Between the gripper's housing and its flange ring we need a spacer that closes the body around the motor's upper end. With it off, a fitter should reach the encoder from the side.

Take the housing's top seating face as zero. The housing has a 58.95 mm pilot, 1.5 mm high, ending at that face. The ring seats 8.4 mm higher, in a 59 mm socket 1 mm deep. Both neighbours should show an even 0.2 mm seam, and the housing is 62 mm across. Four M3 screws pass through on a 50 mm circle at 45°, and a 3 mm dowel at 26 mm from the axis, at 180°. A 28 mm motor and its leads stand inside.

It carries the screws' clamping force and the gripper's loads: 150 N along the axis and, at the fingertips, 200 N along the jaw travel or 40 N across it. Painted to match the housing; 400 a year.

This is a short ring that must stay concentric with both neighbours, so I turn it from 6061-T6 tube; the bosses are then milled and drilled.

A 59 mm socket, 1.3 mm deep, takes the housing's pilot, and a 58.95 mm pilot on top enters the ring. The socket is 0.2 mm shallower than the pilot is high, and the upper pilot stands 0.2 mm higher than its socket is deep. The parts therefore seat on hidden inner faces, and the painted edges never touch.

The bore is 56 mm, which leaves a 3 mm wall and plenty of room for leads beside the motor. Solid metal is only needed where the screws clamp. Four bosses of 4 mm radius stand in from the wall there, with 1.8 mm of metal on the inner side of each 3.4 mm hole, and a fifth surrounds the dowel. Blends of 3.5 mm let an ordinary end mill run round them.

The model, in CadQuery:

```python
"""Collar. z = 0 is its lower rim; the housing's top seating face, the brief's zero, is at z = 1.3, and the flange ring is above."""

import math
import cadquery as cq

BODY_D, COLLAR_H, SEAM = 62, 8.5, 0.2
EDGE = 0.3  # lead-ins and broken edges
SLIP = 0.05
BOLT_R = 25
PILOT_D, RING_PILOT_H, COLLAR_PILOT_H = 59, 1, 1.3
COLLAR_BORE, LOBE_BLEND = 56, 3.5
BODY_SCREW_ANGLES = (45, 135, 225, 315)
DOWEL_D = 3
DOWEL_X = -26
CLEAR = {2: 2.4, 2.5: 2.9, 3: 3.4, 6: 6.6}
COLLAR_TOP = COLLAR_H + SEAM + RING_PILOT_H


def polar(radius, *angles):
    return [(radius * math.cos(math.radians(a)), radius * math.sin(math.radians(a))) for a in angles]


BODY_SCREWS = polar(BOLT_R, *BODY_SCREW_ANGLES)
COLLAR_LOBES = [(at, 4) for at in polar(25.5, *BODY_SCREW_ANGLES, 180)]


def turned(*points):
    """A solid of revolution about z, from (radius, z) corners."""
    return cq.Workplane("XZ").polyline(points).close().revolve(360, (0, 0), (0, 1))


def lobed(diameter, lobes, height, blend=LOBE_BLEND):
    """A round pocket less the bosses that stand in from its wall."""
    pocket = cq.Workplane("XY").circle(diameter / 2).extrude(height)
    for at, radius in lobes:
        pocket = pocket.cut(cq.Workplane("XY").center(*at).circle(radius).extrude(height))

    def on_wall_and_lobe(edge):
        x, y, _ = edge.Center().toTuple()
        return abs(math.hypot(x, y) - diameter / 2) < 1e-3 and any(
            abs(math.dist((x, y), at) - r) < 1e-3 for at, r in lobes
        )

    return pocket.edges("|Z").filter(on_wall_and_lobe).fillet(blend)


body = cq.Workplane("XY").circle(BODY_D / 2).extrude(COLLAR_H).edges("%CIRCLE").chamfer(EDGE)
pilot = cq.Workplane("XY").circle((PILOT_D - SLIP) / 2).extrude(COLLAR_TOP).faces(">Z").edges().chamfer(EDGE)
recess = turned((0, 0), (PILOT_D / 2 + EDGE, 0), (PILOT_D / 2, EDGE), (PILOT_D / 2, COLLAR_PILOT_H), (0, COLLAR_PILOT_H))

result = (
    body.union(pilot)
    .cut(recess)
    .cut(lobed(COLLAR_BORE, COLLAR_LOBES, COLLAR_TOP))
    .faces(">Z")
    .workplane(origin=(0, 0, COLLAR_TOP))
    .pushPoints(BODY_SCREWS)
    .hole(CLEAR[3])
    .pushPoints([(DOWEL_X, 0)])
    .hole(DOWEL_D + 2 * SLIP)
)
```
